A 30 g toy quadcopter lands on four hollow plastic feet, and each needs a soft sole that protects the table and does not slide. The foot's flat end is a ring 8 mm across with its outer edge rounded by 0.2 mm; measured from the same centre, it has a 4.7 mm hole, three radial slots 1.8 mm wide and a wire duct 1.4 mm wide that runs out to 4.6 mm, with its wall to 5.3 mm; these leave about 18 mm² of flat face in the ring. The craft's belly hangs only 1.5 mm above the plane of these ends and must stay off the floor. At rest each foot carries 0.07 N; in a bad landing one foot may strike first. Use is indoors and dry. The yearly need is 400,000.

The cheapest soft sole is a plain disc, die cut from self-adhesive foam sheet. It needs no mould, and being round it can go on at any angle.

The disc is 8.2 mm across, 0.1 mm more than the ring all round, so foam and not the plastic edge meets the table. Only the duct's wall stands out past it, 2 mm up. I leave it without a hole: it then closes the 4.7 mm hole and most of the duct, and there is nothing to line up.

At 2 mm thick it raises the belly to 3.5 mm. If a landing squeezes it to half, 2.5 mm is left. At rest, 0.07 N on the 18 mm² of plastic is about 4 kPa, which hardly dents foam. In a hard fall it closes up and the foot takes the blow. The weak point is the glued area of only 18 mm², so a pad may peel when rubbed sideways.

CAD program (FreeCAD, mm):

```python
"""Foot pad."""

import FreeCAD as App
import Part
from FreeCAD import Vector

PAD_D, PAD_T = 8.2, 2

pad = Part.makeCylinder(PAD_D / 2, PAD_T)

result = pad
Part.show(result)
```
